A stage light hangs from a U-shaped main yoke. Inside it hinges a second yoke, which shares the load when folded and makes the other half of an A-shaped floor stand when opened.

Requirements, with heights from the head's tilt axis:
- Main yoke: 25 mm wide, inner faces 233 apart, underside of its top at 167.
- Hinge: an M3 screw each side at height 36, with a 0.5 mm shim between the yokes. Washers and lock nut take 5 mm inside this part's leg.
- The head is 213 wide and sweeps a radius of 110.
- The main yoke's legs step inward 13.1 mm below the hinge, right across this part's path. It must still open at least 60 degrees each way.
- An M10 clamp bolt joins both tops at the centre. Together they bear 128 N.
- At most 250 g. 30,000 a year, indoor use.

Width comes first: 233 less two 0.5 mm shims leaves 232 outside. With 2 mm strap the inner faces are 228 apart, and the 5 mm of washers and nut still clear the 213 mm head.

The leg ends decide whether it opens. A square end 6 mm past the hinge would have corners √(12.5² + 6²) = 13.9 mm away, and they would catch on the step at 13.1. Rounded to 6 mm, the end never reaches further than 12.5, so the leg swings past square until its long edge meets the step.

The top lies 1.5 mm below the main yoke's, so the two fold without rubbing, and the clamp bolt draws them together to share the load. An 11 mm hole passes that bolt, and 3.4 mm holes take the hinge screws.

It is 25 × 2 S235 strip, pierced, cropped, bent to a plain U and powder coated, at about 190 g.

The part in OpenSCAD (millimetres):

```openscad
// Second yoke.

$fn = 96;

STRAP_T = 2;
STRAP_W = 25;
YOKE_X = 118.5;
YOKE_TOP = 169;
HINGE_Z = 36;
HINGE_HOLE = 3.4;
SHIM_T = 0.5;
SECOND_GAP = 1.5;
SECOND_BEND = 16;
SECOND_END = 6;
CLAMP_HOLE = 11;  // a truss clamp's M10 bolt and washer draw both yokes together, so that they share the load
SECOND_X = YOKE_X - STRAP_T - SHIM_T;
SECOND_TOP = YOKE_TOP - STRAP_T - SECOND_GAP;

bottom = HINGE_Z - SECOND_END;
eps = 0.01;

// A block's outline in x and z, from bottom up to top, with its upper corners rounded.
module block(x, top, bend, bottom) {
    hull() {
        translate([-x, bottom])
            square([2 * x, top - bend - bottom]);
        for (side = [-1, 1])
            translate([side * (x - bend), top - bend])
                circle(r = bend);
    }
}

// The strap's outline in y and z, with its lower corners rounded.
module strap_side() {
    hull() {
        for (side = [-1, 1])
            translate([side * (STRAP_W / 2 - SECOND_END), HINGE_Z])
                circle(r = SECOND_END);
        translate([-STRAP_W / 2, HINGE_Z])
            square([STRAP_W, SECOND_TOP + eps - HINGE_Z]);
    }
}

difference() {
    intersection() {
        rotate([90, 0, 0])
            linear_extrude(height = STRAP_W + 2 * eps, center = true)
                difference() {
                    block(SECOND_X, SECOND_TOP, SECOND_BEND + STRAP_T, bottom - eps);
                    block(SECOND_X - STRAP_T, SECOND_TOP - STRAP_T, SECOND_BEND, bottom - 2 * eps);
                }
        rotate([90, 0, 90])
            linear_extrude(height = 2 * (SECOND_X + eps), center = true)
                strap_side();
    }

    // Hinge holes, through both legs
    translate([0, 0, HINGE_Z])
        rotate([0, 90, 0])
            cylinder(d = HINGE_HOLE, h = 2 * (SECOND_X + eps), center = true);

    // Clamp hole, through the top
    translate([0, 0, SECOND_TOP - STRAP_T - eps])
        cylinder(d = CLAMP_HOLE, h = STRAP_T + 2 * eps);
}
```
